- Wanted: the visible outside of a bicycle's steel crank arm. It should look full and solid, stay black under rubbing shoes and keep rain off the steel.
- Datum: spindle axis; z = 0 is the front of the chainring's spokes, positive outboard.
- Steel arm: 38 mm hub boss, face at z = 24; shank about 21 x 13 mm; pedal boss 26.5 mm across, 170 mm out, from z = 21.5 to 36.5.
- Leave bare: 25 mm across at the hub face for a puller, 20 mm at the pedal face for the pedal's shoulder.
- Spokes at 45° and 135° either side of the arm. Hide their rivet heads (10 mm across, 2 mm high, at radius 29.5 mm), but end short of radius 49 mm there. Nothing may press on the spokes.
- From radius 80 mm outward, stay outboard of z = 15 for the derailleur, whose cage rides just outside the chainring's teeth (tips at 86.8 mm).
- No drive load. Rain, grit, -20 °C; no water held at any crank angle.
- 300,000 a year; tools without side slides.

Colour that survives rubbing has to go right through, so this is black polypropylene in a tough impact grade, injection-moulded round the finished steel arm. It needs no fasteners and leaves no joint for water along the shank.

The skin on the shank is about 2 mm thick. Over the spokes it spreads into four legs: two tall ones that sweep back from the arm and two low ones beside it. They end at radius 44.5 and 47 mm, past the rivet heads and short of the limit. Solid legs would be heavy and would sink, so they are cored from behind to 2.2 mm walls.

Their feet stand 0.5 mm off the spokes. A notch 12 mm wide under each end, its roof 3 mm above the spoke, drains the hollow; with four around the hub, one is always low. The notches open to the parting, so no slide is needed. Outer walls have 1.5° draft.

The openings are 27.2 mm at the hub and 23 mm at the pedal. The crown is flatter at the pedal, to let a spanner in.

The part in FreeCAD (millimetres):

```python
"""Arm cover. The skin that is moulded round the core."""

import FreeCAD as App
import Part
from FreeCAD import Vector
from math import cos, radians, sin, sqrt, tan

ARM_LENGTH = 170
SPOKES = (45, 135, 225, 315)
SHEET = 2.28
HUB_DISH = 3
BOSS_FACE = 24
BOSS_D, BOSS_PARTING, BOSS_ROUND = 38, 8, 4
EYE_D, EYE_BACK, EYE_FACE, EYE_PARTING = 26.5, 21.5, 36.5, 29
FORGE_DRAFT, FORGE_ROUND, FORGE_FILLET, FORGE_STOCK = 5, 2, 4, 1
SHANK = [(0, 16.8, 5.7, BOSS_PARTING, 20.5), (24, 14.2, 5.9, BOSS_PARTING, 24.2), (42, 12.3, 12, 15.8, 26), (62, 11.2, 15.4, 21, 28.8),
         (90, 10.6, 18.9, 25.2, 32), (125, 10.5, 21, 27.4, 34.1), (150, 11.4, 21.7, EYE_PARTING, 35.2), (ARM_LENGTH, 12, 22.2, EYE_PARTING, 35.8)]
LIP_H = 3.3  # how far the core's spigot, not drawn here, reaches behind the chainring
SEAL_D, SEAL_TOP = 34, 1.5  # the shoulder's milled rim, on which the cover's mould shuts
SHOULDER = -HUB_DISH
WEB_BACK = SHOULDER - SHEET
SPIGOT_END = WEB_BACK - LIP_H
WALL, MOULD_DRAFT = 2.2, 1.5
ARM_HALF, EYE_R, EYE_FLARE = 13.3, 16.3, 5.7
ARM_SIDE, ARM_SIDE_R = [(-4.5, 20.7), (53, ARM_HALF)], (50, 450, 280)  # the side's corners from rear leg to eye, and their radii
CROWN_R, EYE_CROWN_R, EDGE_R = 45, 130, 3  # flatter at the eye, so that a spanner reaches the pedal
CREST = [(-48, 2), (-36, 14.8), (-24, 24), (-12, 28), (0, 28.8), (24, 29.8), (55, 32), (90, 34.6), (125, 36.8), (160, 38), (195, 38.2)]
BACK, BACK_R, BACK_EDGE_R = [(28, -3), (55, 12.5), (90, 17.5), (140, 19.7), (195, 20.2)], (40, 400, 600), 1.5
REAR_LEG_R, REAR_CORNER_AT = 44.5, 120
FRONT_LEG_R, LEG_HALF, LEG_ARC_R, LEG_EDGE_R = 47, 9, 29, 1.5
LEG_TOP, LEG_SLOPE = 6, 8
SCOOP_X, SCOOP, SCOOP_R = -55, [(29.4, 0), (29.8, 10), (34.5, 23.5), (48, 32)], 12  # the sweep between the rear legs: centre, (r, z), radii
VEE_ANGLE, VEE_TIP, VEE_TIP_R, VEE_DEPTH, VEE_BEVEL = 9, 74.7, 1.8, 1.1, 0.8
VEE_KNEE, VEE_KNEE_R, VEE_TAIL = -12, 60, (-34.5, 22)
INNER_VEE_TIP, INNER_VEE_TIP_R = 53.5, 2.8
INNER_VEE_FLOOR, INNER_VEE_RISE, INNER_VEE_DRAFT = 24.9, 4.7, 20
HUB_RECESS_D, PEDAL_SEAT_D = 27.2, 23
SLEEVE_R, SLEEVE_FOOT = 20.2, 1
CHANNEL_ROOF = [(-5.5, 40), (-5, 7.5), (34, 7.5), (47, 11), (195, 11)]  # of the hollow behind the arm: x, z
ROOT_SKIN_SIDE, ROOT_SKIN_BACK = [(0, 18.6), (44, 13.4)], [(0, 3.8), (24.5, 3.8), (46, 11)]  # round the shank's root: x, y and x, z
BRIDGE_FOOT, BRIDGE_HALF, BRIDGE_H = 12, 9, 12  # the sleeve joins the scoop's wall before the gap between them runs out
LEG_GAP = 0.5  # the legs clear the spokes, so that the staking clamps steel alone
DRAIN_W, DRAIN_H, DRAIN_DRAFT, DRAIN_ROUND = 12, 3, 10, 1  # its height is taken from the spoke


def polar(r, angle):
    return r * cos(radians(angle)), r * sin(radians(angle))


def slope(angle):
    return tan(radians(angle))


def trace(corners, close=True):
    """Draw a wire through the corners: (x, y, z) for a sharp one, (x, y, z, radius) for a round one."""
    points = [Vector(*corner[:3]) for corner in corners]
    edges = []
    for i, at in enumerate(points):
        start = end = at
        radius = corners[i][3:]
        if radius:
            r = radius[0]
            before = (points[i - 1] - at).normalize()
            after = (points[(i + 1) % len(points)] - at).normalize()
            half = before.getAngle(after) / 2
            start, end = (at + way * (r / tan(half)) for way in (before, after))
            middle = at + (before + after).normalize() * (r / sin(half) - r)
        if i:
            edges.append(Part.LineSegment(last, start).toShape())
        else:
            first = start
        if radius:
            edges.append(Part.Arc(start, middle, end).toShape())
        last = end
    if close:
        edges.append(Part.LineSegment(last, first).toShape())
    return Part.Wire(edges)


def drafted(outline, height, draft, wall=0):
    """A solid that stands on the outline, a wall inside it, and narrows toward the front."""
    sections = []
    for z in (0, height):
        inset = wall + z * slope(draft)
        section = outline.makeOffset2D(-inset, 2) if inset else outline
        sections.append(section.translated(Vector(0, 0, z)))
    return Part.makeLoft(sections, True, True)


def forging():
    """The core as forged: hub boss, shank and pedal eye, drafted both ways from the parting, with stock on the faces."""
    sections = []
    for x, half, back, parting, front in SHANK:
        low, high = (half - abs(z - parting) * slope(FORGE_DRAFT) for z in (back, front))
        corners = [(x, half, parting), (x, high, front, FORGE_ROUND), (x, -high, front, FORGE_ROUND),
                   (x, -half, parting), (x, -low, back, FORGE_ROUND), (x, low, back, FORGE_ROUND)]
        sections.append(trace(corners))
    forged = Part.makeLoft(sections, True, True)
    hub = (0, -1, BOSS_D, SPIGOT_END, BOSS_PARTING, BOSS_FACE, BOSS_ROUND)
    eye = (ARM_LENGTH, 1, EYE_D, EYE_BACK, EYE_PARTING, EYE_FACE, FORGE_ROUND)
    for x, away, d, back, parting, front, corner in (hub, eye):
        back, front = back - FORGE_STOCK, front + FORGE_STOCK
        low, high = (d / 2 - abs(z - parting) * slope(FORGE_DRAFT) for z in (back, front))
        corners = [(x, 0, back), (x + away * low, 0, back, corner), (x + away * d / 2, 0, parting),
                   (x + away * high, 0, front, corner), (x, 0, front)]
        boss = Part.Face(trace(corners)).revolve(Vector(x, 0, 0), Vector(0, 0, 1), 360)
        forged = forged.fuse(boss)
        # The edges where the shank runs into the boss
        x_min, x_max = sorted((x - away * 3, x - away * (d / 2 + 1.5)))
        root = [edge for edge in forged.Edges if edge.BoundBox.XMin > x_min and edge.BoundBox.XMax < x_max]
        forged = forged.makeFillet(FORGE_FILLET, root)
    return forged


def make_arm_core():
    """The machined forging, which carries the drive, without its bores and spigot."""
    core = forging()
    # Hub: face and shoulder
    core = core.cut(Part.makeCylinder(BOSS_D / 2, 5, Vector(0, 0, BOSS_FACE)))
    core = core.cut(Part.makeCylinder(BOSS_D / 2, 20, Vector(0, 0, SEAL_TOP - 20)))
    core = core.fuse(Part.makeCylinder(SEAL_D / 2, SEAL_TOP - SHOULDER, Vector(0, 0, SHOULDER)))
    # Pedal eye: two faces
    for z in (EYE_FACE, EYE_BACK - 5):
        core = core.cut(Part.makeCylinder(EYE_D / 2, 5, Vector(ARM_LENGTH, 0, z)))
    return core


def over_crown(drop=0):
    """All that lies in front of the cover's crowned face, or of that face lowered by drop."""
    half = 48
    sections = []
    for x, z in CREST:
        sag = half**2 / (2 * (EYE_CROWN_R if x > ARM_LENGTH - EYE_R else CROWN_R))
        z -= drop
        left, right = Vector(x, -half, z - sag), Vector(x, half, z - sag)
        curve = Part.BezierCurve()
        curve.setPoles([left, Vector(x, 0, z + sag), right])
        rest = Part.makePolygon([right, Vector(x, half, z + 60), Vector(x, -half, z + 60), left])
        sections.append(Part.Wire([curve.toShape(), *rest.Edges]))
    return Part.makeLoft(sections, True, False, False, 8)


def under_back():
    """All that lies behind the arm's back."""
    bends = [(x, z, r) for (x, z), r in zip(BACK[1:-1], BACK_R)]
    corners = [BACK[0], *bends, BACK[-1], (BACK[-1][0], -20), (BACK[0][0], -20)]
    profile = trace([(x, -30, z, *r) for x, z, *r in corners])
    return Part.Face(profile).extrude(Vector(0, 60, 0))


def scoop(wall=0):
    """The sweep between the rear legs."""
    points = [(r + wall, z - wall * z / SCOOP[-1][1]) for r, z in SCOOP]
    bends = [(r, z, SCOOP_R) for r, z in points[1:-1]]
    corners = [points[0], *bends, points[-1], (points[-1][0], 40), (0, 40), (0, 0)]
    # Drawn on the side away from the arm, where the seam does no harm
    profile = trace([(SCOOP_X - r, 0, z, *radius) for r, z, *radius in corners])
    return Part.Face(profile).revolve(Vector(SCOOP_X, 0, 0), Vector(0, 0, 1), 360)


def crown(body):
    """The crowned face, the largest of the free-form ones."""
    freeform = [face for face in body.Faces if isinstance(face.Surface, Part.BSplineSurface)]
    return max(freeform, key=lambda face: face.Area)


def faces_back(face):
    u_min, u_max, v_min, v_max = face.ParameterRange
    return face.normalAt((u_min + u_max) / 2, (v_min + v_max) / 2).z < -0.5


def arm_body(wall=0):
    """The cover's arm with its two rear legs; with a wall, the room inside."""
    # The mould's seam runs along the back edge and is not drawn
    height = 45
    eye = Vector(ARM_LENGTH, 0, 0) + Vector(*polar(EYE_R, 90 + EYE_FLARE))
    waist = (eye.x - (eye.y - ARM_HALF) / slope(EYE_FLARE), ARM_HALF)
    bends = [(x, y, 0, r) for (x, y), r in zip([*ARM_SIDE, waist], ARM_SIDE_R)]
    # The legs are drawn too long, then cut to the round of their ends
    leg_end = Vector(*polar(REAR_LEG_R, REAR_CORNER_AT))
    beyond = leg_end + (leg_end - Vector(*ARM_SIDE[0])) * 2
    side = [(beyond.x, beyond.y, 0), *bends, (eye.x, eye.y, 0)]
    other_side = [(x, -y, *rest) for x, y, *rest in side]
    outline = Part.Wire([
        *trace(other_side, False).Edges,
        Part.Arc(Vector(*other_side[-1]), Vector(ARM_LENGTH + EYE_R, 0, 0), eye).toShape(),
        *trace(side[::-1], False).Edges,
        Part.LineSegment(Vector(*side[0]), Vector(*other_side[0])).toShape(),
    ])
    r = REAR_LEG_R - wall
    ends = Part.makeBox(100, 200, height, Vector(-110, -100, 0))
    ends = ends.cut(Part.makeCone(r, r - height * slope(MOULD_DRAFT), height))
    body = drafted(outline, height, MOULD_DRAFT, wall).cut(ends)
    body = body.cut(over_crown(wall + VEE_DEPTH if wall else 0))
    if not wall:
        body = body.makeFillet(EDGE_R, crown(body).Edges)
        body = body.cut(under_back())
        back = [edge for face in body.Faces if face.CenterOfMass.z > 1 and faces_back(face) for edge in face.Edges]
        rim = [edge for edge in back if abs(edge.CenterOfMass.y) > 1 or edge.CenterOfMass.x > ARM_LENGTH]
        body = body.makeFillet(BACK_EDGE_R, rim)
    return body


def front_leg(wall=0):
    """One low leg beside the arm; with a wall, the room inside."""
    centre = Vector(0, (LEG_HALF + LEG_ARC_R) * sqrt(2), 0)
    end, across = Vector(*polar(FRONT_LEG_R, SPOKES[0])), Vector(*polar(LEG_HALF, SPOKES[1]))
    flank = [centre + Vector(*polar(LEG_ARC_R, angle)) for angle in (315, 280, 245)]
    corners = [flank[2], Vector(-12, 8, 0), end * 0.4 - across, end - across, end + across, flank[0]]
    outline = Part.Wire([Part.Arc(*flank).toShape(), *Part.makePolygon(corners).Edges])
    top = Part.makeBox(200, 200, 30, Vector(-100, -100, 0))
    normal = Vector(*polar(slope(LEG_SLOPE), SPOKES[0]), 1)
    top.Placement = App.Placement(Vector(end.x, end.y, LEG_TOP - wall), App.Rotation(Vector(0, 0, 1), normal))
    leg = drafted(outline, 20, MOULD_DRAFT, wall).cut(top)
    if not wall:
        leg = leg.makeFillet(LEG_EDGE_R, max(leg.Faces, key=lambda face: face.CenterOfMass.z).Edges)
    return leg


def vee(tip, tip_r, tail=None, z=0):
    """A V with a round tip that opens toward the hub; with a tail, its sides sweep out along the rear legs."""
    apex = tip - tip_r + tip_r / sin(radians(VEE_ANGLE))
    mouth = VEE_KNEE if tail else HUB_RECESS_D / 4
    half = (apex - mouth) * slope(VEE_ANGLE)
    side = [(mouth, half, z, VEE_KNEE_R), (*tail, z, 2)] if tail else [(mouth, half, z)]
    return trace([(apex, 0, z, tip_r), *side, *[(x, -y, *rest) for x, y, *rest in side[::-1]]])


def drains():
    """A notch under the end of each leg lets water and grit out of the hollow, wherever the crank stops."""
    start, end = REAR_LEG_R - 5 * WALL / 2, REAR_LEG_R + 5 * WALL / 2
    half = DRAIN_W / 2
    outline = trace([(start, -half, 0), (end, -half, 0), (end, half, 0), (start, half, 0)])
    drain = drafted(outline, DRAIN_H, DRAIN_DRAFT)
    drain = drain.makeFillet(DRAIN_ROUND, max(drain.Faces, key=lambda face: face.CenterOfMass.z).Edges)
    return Part.makeCompound([drain.rotated(Vector(0, 0, 0), Vector(0, 0, 1), angle) for angle in SPOKES])


def cover_outside():
    """The cover before it is hollowed."""
    outer_vee = Part.Face(vee(VEE_TIP, VEE_TIP_R, VEE_TAIL)).extrude(Vector(0, 0, 40)).common(over_crown(VEE_DEPTH))
    cover = arm_body().cut(outer_vee)
    # The V's rim is the shorter of the crown's two wires
    cover = cover.makeChamfer(VEE_BEVEL, min(crown(cover).Wires, key=lambda wire: wire.Length).Edges)
    leg = front_leg()
    cover = cover.cut(scoop()).fuse(leg).fuse(leg.mirror(Vector(0, 0, 0), Vector(0, 1, 0)))
    # The inner V widens toward the front
    flare = 6 * slope(INNER_VEE_DRAFT)
    inner_vee = Part.makeLoft([
        vee(INNER_VEE_TIP, INNER_VEE_TIP_R),
        vee(INNER_VEE_TIP + flare, INNER_VEE_TIP_R + flare, z=6),
    ], True, True)
    inner_vee = inner_vee.rotated(Vector(0, 0, 0), Vector(0, 1, 0), -INNER_VEE_RISE)
    cover = cover.cut(inner_vee.translated(Vector(0, 0, INNER_VEE_FLOOR)))
    for x, z, d in ((0, BOSS_FACE, HUB_RECESS_D), (ARM_LENGTH, EYE_FACE, PEDAL_SEAT_D)):
        cover = cover.cut(Part.makeCone(d / 2, d / 2 + 1, 8, Vector(x, 0, z)))
    cover = cover.cut(Part.makeCone(PEDAL_SEAT_D / 2 + 1, PEDAL_SEAT_D / 2, 8, Vector(ARM_LENGTH, 0, EYE_BACK - 8)))
    for x, z in ((0, BOSS_FACE), (ARM_LENGTH, EYE_FACE)):
        cover = cover.cut(Part.makeCylinder(PEDAL_SEAT_D / 2, 40, Vector(x, 0, z - 40)))
    cover = cover.cut(Part.makeBox(2 * ARM_LENGTH, ARM_LENGTH, 10, Vector(-ARM_LENGTH / 2, -ARM_LENGTH / 2, LEG_GAP - 10)))
    return cover.cut(drains())


def cover_room():
    """The hollow behind the cover's legs. The shank keeps its skin, and the boss a sleeve."""
    sections = []
    for z in (0, 12):
        side = [(x, y + z * slope(MOULD_DRAFT)) for x, y in ROOT_SKIN_SIDE]
        sections.append(trace([(x, -y, z) for x, y in side] + [(x, y, z) for x, y in side[::-1]]))
    under_skin = trace([(x, -30, z) for x, z in [(-5, 0), (50, 0), *ROOT_SKIN_BACK[::-1]]])
    root_skin = Part.makeLoft(sections, True, True).cut(Part.Face(under_skin).extrude(Vector(0, 60, 0)))
    leg = front_leg(WALL)
    sleeve = Part.makeCone(SLEEVE_R, SLEEVE_R + 30 * slope(MOULD_DRAFT), 30, Vector(0, 0, SLEEVE_FOOT))
    roof = trace([(x, -50, z) for x, z in [*CHANNEL_ROOF, (CHANNEL_ROOF[-1][0], CHANNEL_ROOF[0][1])]])
    above_channel = Part.Face(roof).extrude(Vector(0, 100, 0))
    middle = BRIDGE_FOOT + BRIDGE_H
    arch = Part.Ellipse(Vector(0, 0, middle + BRIDGE_H), Vector(0, BRIDGE_HALF, middle), Vector(0, 0, middle))
    bridge = Part.Face(Part.Wire([arch.toShape()])).extrude(Vector(-REAR_LEG_R, 0, 0))
    room = arm_body(WALL).cut(scoop(WALL)).fuse(leg).fuse(leg.mirror(Vector(0, 0, 0), Vector(0, 1, 0)))
    for solid in (sleeve, above_channel, root_skin, bridge):
        room = room.cut(solid)
    return room


result = cover_outside().cut(cover_room()).cut(make_arm_core())
Part.show(result)
```
